Two corners of a 198 g quadcopter need a propeller that turns anticlockwise seen from above, 400,000 a year in all. Each must lift 0.49 N at 5,850 rpm for no more than about 5.3 mN m, run up to 7,150 rpm, and survive knocks against furniture. The nearest rotor axis is 170 mm away. Taking the top of the fixed gear cover as zero, the shaft is 1.96 mm across and ends at 10.2 mm. It has a flat 0.3 mm deep from 5.3 mm up and, on the opposite side, a notch 0.45 mm deep centred at 8.5 mm for a 1.4 mm cross screw. A decorative cap closes the top with a spigot 6.5 mm across and 2.1 mm long, which carries a 6.6 mm ring.

Low torque at this lift favours a wide, slow disc, so the propeller is 135 mm across, which leaves 35 mm to the next disc. It is moulded in PP, which bends in a knock where a stiffer plastic may snap.

The two blades are widest near 21 mm radius, about 17 mm in plan, and slope roughly 16 degrees there and 15 at the tip. They thin from 1.25 mm there to 0.9 mm at the tip. Their edges keep about 0.7 mm so that the mould fills, and a thicker cuff blends each root into the 9 mm hub.

The stem starts 0.4 mm above the cover. Its bore tapers from 2.14 to 1.96 mm, loose at the entry and snug at the shaft's end, where a flat takes the torque. The screw's pilot crosses 1.28 mm off the axis, so the screw lies in the shaft's notch. A groove in the top socket holds the cap's ring.

CAD program (FreeCAD, mm):

```python
"""Propeller A. Turns anticlockwise seen from above: front right and rear left.

The z axis is the rotor's, and counts up from the floor under the aircraft; the top of the gear cover is at z = 41.5.
"""

import math
import FreeCAD as App
import Part
from FreeCAD import Vector

FINE_DRAFT = 0.6                            # the screw's pilot hole
LEAST_DRAFT = 0.52                          # the shaft's bore
GAP = 0.1
SMALL_PILOT = 1.1
SMALL_WELL = 3.1
BUSH_BORE = 2
SHAFT_D = 1.96
SHAFT_Z = 23
SHAFT_L = 28.7
SHAFT_KEY, SHAFT_KEY_Z = 0.3, 46.8          # the D-flat that clocks and drives the propeller
PROP_SCREW_X, PROP_SCREW_SEAT, PROP_SCREW_Z, PROP_PILOT_L = 1.28, 2.3, 50, 5.5
PROP_D, STEM_D, STEM_Z, HUB_D, HUB_Z = 135, 6.6, 41.9, 9, (49.3, 54.8)
BLADE = [(2, 2.7, 53.8, -2.5, 50.5, 1.9, 0.2),
         (10, 5.4, 53.4, -5.1, 49.5, 1.5, 0.5),
         (21, 8.3, 53, -7.8, 48.3, 1.25, 0.7),
         (44, 6.6, 52.6, -6.5, 49.1, 1.05, 0.6),
         (69, 4.6, 52.2, -4.7, 49.8, 0.9, 0.4)]
BLADE_TIP_R = 2.4
BLADE_CUFF = [(3, 1.6), (4.2, 1.5), (5, 0.75), (6, 0.3), (7.5, -0.3)]       # the blend into the hub: radius, added thickness
BLADE_LAND = 0.7                            # the edges are this thick, so that they fill, and rounded
CAP_SPIGOT, CAP_DEPTH, CAP_RING = 6.4, 2.1, 0.1


def slope(degrees):
    return math.tan(math.radians(degrees))


def polygon(points, y=0):
    """A face from the points (x, z) of a front view."""
    corners = [Vector(x, y, z) for x, z in points]
    return Part.Face(Part.makePolygon(corners + corners[:1]))


def post(start, end, d, draft=0):
    """A round post, d across at its start and drawn in by the draft toward its end."""
    axis = end - start
    if not draft:
        return Part.makeCylinder(d / 2, axis.Length, start, axis)
    return Part.makeCone(d / 2, d / 2 - axis.Length * slope(draft), axis.Length, start, axis)


def along(points, y0, y1):
    """Extrudes a front view (x, z) from y0 to y1."""
    return polygon(points, y0).extrude(Vector(0, y1 - y0, 0))


def turned(*points):
    """Revolves a half section (radius, z) about z."""
    return polygon(points).revolve(Vector(0, 0, 0), Vector(0, 0, 1), 360)


def even_rows(rows, count):
    """Rows at even steps of the first column, on curves that pass through the given rows and never overshoot."""
    rates = [[(v - u) / (b[0] - a[0]) for u, v in zip(a, b)] for a, b in zip(rows, rows[1:])]
    slopes = [rates[0], *([2 * p * q / (p + q) if p * q > 0 else 0 for p, q in zip(a, b)] for a, b in zip(rates, rates[1:])), rates[-1]]
    out = []
    for i in range(count):
        s = rows[0][0] + (rows[-1][0] - rows[0][0]) * i / (count - 1)
        k = max(j for j in range(len(rows) - 1) if rows[j][0] <= s)
        h = rows[k + 1][0] - rows[k][0]
        t = (s - rows[k][0]) / h
        out.append([(1 + 2 * t) * (1 - t) ** 2 * a + t * (1 - t) ** 2 * h * p + t * t * (3 - 2 * t) * b + t * t * (t - 1) * h * q
                    for a, b, p, q in zip(rows[k], rows[k + 1], slopes[k], slopes[k + 1])])
    return out


def blade_arc(row, lift, thickness):
    """Poles of the cambered line across one blade section, lifted at its edges and thickened at its middle."""
    r, lead_y, lead_z, trail_y, trail_z, _, camber = row
    return [Vector(r, lead_y, lead_z + lift), Vector(r, lead_y * 0.6 + trail_y * 0.4, lead_z * 0.6 + trail_z * 0.4 + 2 * camber + thickness - lift),
            Vector(r, trail_y, trail_z + lift)]


BLADE_ROWS = even_rows(BLADE, 18)


def bezier(poles):
    curve = Part.BezierCurve()
    curve.setPoles(list(poles))
    return curve.toShape()


def blade_section(row):
    top, under = blade_arc(row, BLADE_LAND / 2, row[5]), blade_arc(row, -BLADE_LAND / 2, -row[5])
    lead, middle, trail = blade_arc(row, 0, 0)
    nose, tail = (edge + (edge - middle).normalize() * BLADE_LAND for edge in (lead, trail))
    curves = [top, (top[2], tail, under[2]), under[::-1], (under[0], nose, top[0])]
    return Part.Wire([bezier(poles) for poles in curves])


def cuff_row(radius, more):
    """A section of the root's blend: thicker than the blade there, and ending inside its edges."""
    row = min(even_rows(BLADE, 135), key=lambda row: abs(row[0] - radius))
    (lead, middle, trail), t = blade_arc(row, 0, 0), 0.06
    ends = [a * (1 - t) ** 2 + middle * (2 * t * (1 - t)) + b * (t * t) for a, b in ((lead, trail), (trail, lead))]
    return [row[0], *[size for end in ends for size in (end.y, end.z)], row[5] + more, row[6]]


tip_y = BLADE[-1][1] + 0.1
tip = Part.Face(Part.makePolygon([Vector(0, -20, 0), Vector(PROP_D / 2, -tip_y, 0), Vector(PROP_D / 2, tip_y, 0),
                                  Vector(0, 20, 0), Vector(0, -20, 0)])).extrude(Vector(0, 0, HUB_Z[1] - GAP))
tip = tip.makeFillet(BLADE_TIP_R, [e for e in tip.Edges if e.BoundBox.XMin > PROP_D / 2 - 0.01 and e.BoundBox.ZLength > 1])

blade = Part.makeLoft([blade_section(row) for row in BLADE_ROWS], True, False, False, 8)
cuff = Part.makeLoft([blade_section(cuff_row(*size)) for size in BLADE_CUFF], True, False, False, 8)
blade = blade.fuse(cuff).common(tip)

prop = turned((0, STEM_Z), (STEM_D / 2 - 0.1, STEM_Z), (STEM_D / 2, HUB_Z[0] - 0.8), (HUB_D / 2 - 0.05, HUB_Z[0]), (HUB_D / 2, sum(HUB_Z) / 2),
              (HUB_D / 2 - 0.05, HUB_Z[1]), (0, HUB_Z[1]))
prop = prop.multiFuse([blade, blade.rotated(Vector(0, 0, 0), Vector(0, 0, 1), 180)])
prop = prop.cut(post(Vector(0, 0, STEM_Z), Vector(0, 0, SHAFT_Z + SHAFT_L), SHAFT_D + 0.18, LEAST_DRAFT))
prop = prop.cut(post(Vector(0, 0, STEM_Z), Vector(0, 0, STEM_Z + 0.4), BUSH_BORE + 0.7, 45))

# the bore's flat, with a lead-in
flat, end = SHAFT_KEY - SHAFT_D / 2 - 0.02, SHAFT_Z + SHAFT_L
prop = prop.fuse(along([(flat - 0.5, SHAFT_KEY_Z + GAP), (flat - 0.04, SHAFT_KEY_Z + 0.8), (flat, end + GAP), (flat - 0.5, end + GAP)], -1, 1))
prop = prop.removeSplitter()

# the cap's socket with a groove for its ring, and the cross screw
r, top = CAP_SPIGOT / 2, HUB_Z[1]
prop = prop.cut(turned((0, top), (r + 0.3, top), (r, top - 0.3), (r, top - 0.9), (r + CAP_RING, top - 1.2), (r + CAP_RING, top - 1.8),
                       (r - 0.1, top - CAP_DEPTH - 0.2), (0, top - CAP_DEPTH - 0.2)))
seat = Vector(PROP_SCREW_X, PROP_SCREW_SEAT, PROP_SCREW_Z)
prop = prop.cut(post(seat, seat - Vector(0, PROP_PILOT_L, 0), SMALL_PILOT, FINE_DRAFT))
prop = prop.cut(post(seat, Vector(PROP_SCREW_X, HUB_D / 2, PROP_SCREW_Z), SMALL_WELL - 0.2))

result = prop
Part.show(result)
```
